The far end of a battery tray is out of reach when the pack is pushed into its vehicle. Two of these pieces hold that end down, with no hand needed there. That makes ten a year.

- The tray is 2 mm thick and slides flat on a base plate. Its end has two open slots, 9.6 mm wide, with flared mouths.
- Under each slot's closed end the base plate has an M5 thread.
- The pack weighs 8.8 kg. On a bump, each piece must hold 50 N upward.
- A battery's side stands 16 mm from the thread's axis.
- The tray is drawn out and pushed in often, and must not jam or need aim.

A headed button under which the slot slides needs no moving part. The neck is 9 mm across, 0.6 mm less than the slot. It is 2.3 mm high, so the 2 mm tray has 0.3 mm of play and does not jam.

The head is 16 mm across and covers 3.2 mm of tray on each side of the slot. It is 2.2 mm thick, which is ample for 50 N, and it stays 8 mm from the battery. Its edges have 0.5 mm chamfers, so the tray's end finds its way under.

A 5.5 mm hole takes an M5 screw, which clamps the button on the base plate, so a worn one is changed with one key. The button is turned from 6061 bar: neck and bore first, then the head is faced in a second set-up.

CAD program (FreeCAD, mm):

```python
"""Tray button."""

import FreeCAD as App
import Part
from FreeCAD import Vector

LEAD_IN = 0.5
CLEARANCE = {3: 3.4, 4: 4.5, 5: 5.5, 6: 6.6, 8: 9}
TRAY_T = 2
BUTTON_NECK, BUTTON_D, BUTTON_H = (9, TRAY_T + 0.3), 16, 4.5


def round_edges(part, *diameters):
    """The circular edges of these diameters."""
    return [e for e in part.Edges if isinstance(e.Curve, Part.Circle)
            and any(abs(2 * e.Curve.Radius - d) < 1e-4 for d in diameters)]


button = Part.makeCylinder(BUTTON_D / 2, BUTTON_H - BUTTON_NECK[1], Vector(0, 0, BUTTON_NECK[1]))
button = button.makeChamfer(LEAD_IN, round_edges(button, BUTTON_D))
button = button.fuse(Part.makeCylinder(BUTTON_NECK[0] / 2, BUTTON_NECK[1])).removeSplitter()
button = button.cut(Part.makeCylinder(CLEARANCE[5] / 2, BUTTON_H + 2, Vector(0, 0, -1)))

result = button
Part.show(result)
```
